Two identical jaws face each other and pick cigarette butts, about 7 mm thick, out of beach sand. You design the jaw; we need 20 a year.

Everything is measured from its turning axis. The partner mirrors it across a plane 10 mm away. A 5 mm square shaft turns the jaw between two walls 27.6 mm apart, and it opens outward by 28 degrees. Below, a plate has its underside 15.5 mm under the axis; its slot is 28 mm wide and reaches 5.5 mm toward the partner and 11 mm away from it.

At its lowest the axis stands 39 mm above the sand, and the jaws must reach 20 mm into it, open or shut. Raised, they pass over a bin's rim 67 mm below the axis. The tips may be 46 mm wide to drop their catch into the bin, the rest 58 mm.

The lift can push the pair into the ground with 96 N. The shaft gives 0.65 N m, or 1.3 if a stone jams one jaw alone. Loose sand should run out; damp lumps weigh up to 200 g. Salt water, sun.

The reach is boxed in: at least 59 mm below the axis to get 20 mm deep, at most 67 mm to clear the rim. I set the tips at 62 mm. Swung open they rise by less than 3 mm and still reach 20.3 mm.

The shape is a hollow scoop with a comb, undercut inside, so I print it in PA12 powder. Nylon also stands salt water.

Nine teeth, each 2.2 mm wide, leave 3 mm gaps across 44 mm. Sand falls through and a 7 mm butt doesn't. But the cheeks end 46 mm below the axis, and under them a comb alone would leave the shut pair open at both ends, about 30 mm wide and over 11 mm high, so a butt could slide out sideways. Each outer tooth is therefore filled up to a wall 2.2 mm thick, which reaches up to 46 mm below the axis and forward to the face that meets the partner. Between wall and cheek only 1 mm stays open. The comb stays 44 mm wide. The seven tips between the walls are bevelled to 1.5 mm to enter the sand, and their teeth thicken quickly behind them. If three teeth take the 96 N, each has 32 N. Forty-five degrees round from the tip the tooth is 6 mm thick and sees about 37 MPa, against roughly 48 MPa for the material. One or two teeth on a stone can break.

A neck 27 mm wide and 5 mm thick passes the slot. The hub is 27 mm long and spreads the square's torque.

CAD program (build123d, mm):

```python
"""Jaw."""

from build123d import *

LEFT = Vector(1, 0, 0)
SIDES = (1, -1)
CUT = Mode.SUBTRACT
STANDING, HANGING = (Align.CENTER, Align.CENTER, Align.MIN), (Align.CENTER, Align.CENTER, Align.MAX)
PLAY = 0.2  # round a printed piece
PIVOT_HALF = 10
COLUMN_Z = (-14, 162)
PLATE_T = 1.5
JAW_SQUARE = 5
JAW_OPEN, JAW_HUB, JAW_GAP, JAW_ROOM = 28, (10, 27), 0.3, 1.2
NECK_W, NECK_Y, JAW_HEAD_W, JAW_HEAD_Z, CHEEK_T = 34, (-1.5, 3.5), 52, (-46, -30), 3
SCOOP_AT, SCOOP_R, SCOOP_INSIDE_R, SCOOP_DROP = (9, -39), 23, 14.5, 4
COMB_W, COMB_TEETH, COMB_TOOTH, TIP_T, TIP_ANGLE = 44, 9, 2.2, 1.5, 35


def seat(at, out, x_dir=None):
    """A place whose z points out of the work, as a screw's head does."""
    return Location(Plane(at, x_dir=x_dir, z_dir=out))


def block(x, y, z, mode=Mode.ADD):
    """A box between three pairs of limits."""
    with Locations((min(x), min(y), min(z))):
        Box(*(abs(b - a) for a, b in (x, y, z)), align=Align.MIN, mode=mode)


def boss(places, d, length, mode=Mode.ADD):
    with Locations(*places):
        Cylinder(d / 2, length, align=STANDING, mode=mode)


centre, bottom, back = PIVOT_HALF - JAW_GAP, SCOOP_AT[1] - SCOOP_R, SCOOP_AT[0] - SCOOP_R
pitch = (COMB_W - COMB_TOOTH) / (COMB_TEETH - 1)
with BuildPart() as jaw:
    with BuildSketch(Plane.YZ):
        with Locations(SCOOP_AT):
            Circle(SCOOP_R)
        with Locations(Rot(0, 0, JAW_OPEN) * Pos(0, COLUMN_Z[0] - PLATE_T - JAW_ROOM)):
            Rectangle(4 * SCOOP_R, SCOOP_R, align=(Align.CENTER, Align.MIN), mode=CUT)  # open, it clears the sole plate
        with Locations((NECK_Y[1], SCOOP_AT[1]), (centre, bottom)):
            Rectangle(SCOOP_R + 10, 2 * SCOOP_R, align=Align.MIN, mode=CUT)
    extrude(amount=NECK_W / 2, both=True)
    block((-JAW_HUB[1] / 2, JAW_HUB[1] / 2), NECK_Y, (SCOOP_AT[1], 0))
    with BuildSketch(Plane.YZ):
        with Locations(SCOOP_AT):
            Circle(SCOOP_R)
        with Locations((centre, JAW_HEAD_Z[1])):
            Rectangle(2 * SCOOP_R, 2 * SCOOP_R, align=Align.MAX, mode=Mode.INTERSECT)
    extrude(amount=JAW_HEAD_W / 2, both=True)
    boss([seat((CHEEK_T - JAW_HEAD_W / 2, SCOOP_AT[0], SCOOP_AT[1] - SCOOP_DROP), LEFT)], 2 * SCOOP_INSIDE_R, JAW_HEAD_W - 2 * CHEEK_T, CUT)
    for side in SIDES:
        block((side * COMB_W / 2, side * JAW_HEAD_W), (back, PIVOT_HALF), (bottom, JAW_HEAD_Z[0]), CUT)
        block((side * COMB_W / 2, side * JAW_HEAD_W), (centre - 1, PIVOT_HALF), JAW_HEAD_Z, CUT)
    with Locations((0, 0, JAW_HEAD_Z[0])):
        with GridLocations(pitch, 0, COMB_TEETH - 1, 1):
            Box(pitch - COMB_TOOTH, 2 * SCOOP_R, SCOOP_R, align=HANGING, mode=CUT)
    with Locations(Pos(0, centre, bottom + TIP_T) * Rot(-TIP_ANGLE, 0, 0)):
        Box(COMB_W, SCOOP_R, SCOOP_DROP + 1, align=STANDING, mode=CUT)  # bevels the tips
    for side in SIDES:  # fills each outer tooth up to a wall, so that no butt slides out sideways
        with BuildSketch(Plane.YZ.offset(side * (COMB_W - COMB_TOOTH) / 2)):
            with Locations(SCOOP_AT):
                Circle(SCOOP_R)
            with Locations((centre, JAW_HEAD_Z[0])):
                Rectangle(2 * SCOOP_R, 2 * SCOOP_R, align=Align.MAX, mode=Mode.INTERSECT)
        extrude(amount=COMB_TOOTH / 2, both=True)
    boss([seat((-JAW_HUB[1] / 2, 0, 0), LEFT)], *JAW_HUB)
    Box(JAW_HUB[1], JAW_SQUARE + PLAY, JAW_SQUARE + PLAY, mode=CUT)

result = jaw.part
```
